Needed: 1600 wheel halves a year for the rubber tracks of a slope mower. Two halves share each axle, one on each side of the track's guide teeth, and press the track onto the ground.

- Running diameter 140 mm, on a rubber face that is free from 27 mm outward of the track's middle. That 27 mm plane is the datum.
- Each half turns on one sealed ball bearing, 25 × 52 × 15 mm, which lies 13 to 28 mm outward of the datum. A standard internal retaining ring for a 52 mm bore, 2 mm thick, holds it.
- A fixed cap of 54 mm diameter covers the bearing from 35 mm outward.
- Load: 1.4 kN radially over a stone, and 700 N sideways at the rim.
- Always in wet grass, mud and grit; the bearing must stay tight.

Wet grass decides the material. Polyamide would swell and loosen the bearing, while PBT with 30% glass takes up almost no water. At 1600 a year a mould pays.

The wheel is a shell with 4 mm walls, 30 mm wide, open toward the datum side. Twelve ribs, 2.5 mm thick at their open edge, tie rim to hub and carry the side push. The running face has 1° of draft and loses 1 mm of diameter across its width. Between rim and hub the outer face steps back 5 mm.

A moulded hole isn't true enough for a bearing, so the hub is bored afterwards. The seat is 51.9 mm, a press fit of 0.1 mm for the 52 mm ring. It ends at a lip with a 46 mm opening, and a 55 mm groove takes the retaining ring. The hub wall is about 4.5 mm at the seat and 3 mm at the groove. The hub ends at 34 mm, 1 mm short of the fixed cap.

The model, in FreeCAD:

```python
"""Roller."""

from math import radians, sin, tan

import FreeCAD as App
import Part
from FreeCAD import Vector

ROLLER_D, ROLLER_RECESS, ROLLER_BOSS = 140, 104, 76
WHEEL_W = 30
WHEEL_WALL = 4
WHEEL_RIB = 2.5
WHEEL_RIBS = 12
WHEEL_DRAFT = 1
WHEEL_FLOOR, WHEEL_HUB_H, WHEEL_HUB_D, WHEEL_LIP, WHEEL_SEAT = 25, 34, 61, 10, 13
BEARING_W = 15
BEARING_LIP = 46
CLIP_D = 55
CLIP_GROOVE = 2.15
WHEEL_BORE = 51.9


def profile(*corners):
    """A face in the XZ plane through corners (x, z), or (x, z, radius) where they are rounded."""
    points, spans, edges = [Vector(c[0], 0, c[1]) for c in corners], [], []
    for k, (corner, p) in enumerate(zip(corners, points)):
        if len(corner) < 3 or not corner[2]:
            spans.append((p, p))
            continue
        a, b = (points[k - 1] - p).normalize(), (points[(k + 1) % len(points)] - p).normalize()
        half, r = a.getAngle(b) / 2, corner[2]
        spans.append((p + a * (r / tan(half)), p + (a + b).normalize() * (r / sin(half) - r), p + b * (r / tan(half))))
    for span, following in zip(spans, spans[1:] + spans[:1]):
        if len(span) == 3:
            edges.append(Part.Arc(*span).toShape())
        if (span[-1] - following[0]).Length > 1e-6:
            edges.append(Part.LineSegment(span[-1], following[0]).toShape())
    return Part.Face(Part.Wire(edges))


def clip_groove(z, bore, d=CLIP_D):
    return [(bore / 2, z + CLIP_GROOVE), (d / 2, z + CLIP_GROOVE), (d / 2, z), (bore / 2, z)]


WHEEL_BORE_PROFILE = [(WHEEL_BORE / 2 + 0.5, WHEEL_HUB_H), (WHEEL_BORE / 2, WHEEL_HUB_H - 0.5), *clip_groove(WHEEL_SEAT + BEARING_W, WHEEL_BORE),
                      (WHEEL_BORE / 2, WHEEL_SEAT), (BEARING_LIP / 2, WHEEL_SEAT), (BEARING_LIP / 2, WHEEL_LIP)]
d = ROLLER_D
recess = ROLLER_RECESS
boss = ROLLER_BOSS
bore = WHEEL_BORE_PROFILE

w, lean = WHEEL_WALL, tan(radians(WHEEL_DRAFT))
r, a, b = d / 2, recess / 2, boss / 2
outside = [(r, 0), (r - WHEEL_W * lean, WHEEL_W, 3), (a + 2, WHEEL_W, 3), (a - 2, WHEEL_FLOOR, 3), (b + 3, WHEEL_FLOOR, 2), (b, WHEEL_HUB_H, 2)]
inside = [(WHEEL_HUB_D / 2 - 0.4, WHEEL_LIP), (WHEEL_HUB_D / 2, WHEEL_HUB_H - w, 1), (b - 3, WHEEL_HUB_H - w, 1), (b, WHEEL_FLOOR - w, 3), (a, WHEEL_FLOOR - w, 3),
          (a + 4, WHEEL_W - w, 2), (r - w - WHEEL_W * lean, WHEEL_W - w, 2), (r - w, 0)]
rib = profile((WHEEL_HUB_D / 2 - 1, WHEEL_LIP + 1), (r - w + 1, WHEEL_LIP + 1), (r - w + 1, WHEEL_W - 2), (a + 4, WHEEL_W - 2), (a, WHEEL_FLOOR - 2),
              (b, WHEEL_FLOOR - 2), (b - 2, WHEEL_HUB_H - 2), (WHEEL_HUB_D / 2 - 1, WHEEL_HUB_H - 2))
section = [Vector(0, -WHEEL_RIB / 2, WHEEL_LIP), Vector(0, WHEEL_RIB / 2, WHEEL_LIP),
           Vector(0, WHEEL_RIB / 2 + 0.3, WHEEL_HUB_H), Vector(0, -WHEEL_RIB / 2 - 0.3, WHEEL_HUB_H)]
drafted = Part.Face(Part.makePolygon(section + section[:1])).extrude(Vector(r, 0, 0))
one_rib = rib.translated(Vector(0, -WHEEL_RIB, 0)).extrude(Vector(0, 2 * WHEEL_RIB, 0)).common(drafted)

part = profile(*outside, *bore, *inside).revolve(Vector(0, 0, 0), Vector(0, 0, 1), 360)
ribs = [one_rib.rotated(Vector(0, 0, 0), Vector(0, 0, 1), k * 360 / WHEEL_RIBS) for k in range(WHEEL_RIBS)]
part = part.multiFuse(ribs).removeSplitter()

# the first rib stands at 15 degrees
result = part.rotated(Vector(0, 0, 0), Vector(0, 0, 1), 15)
Part.show(result)
```
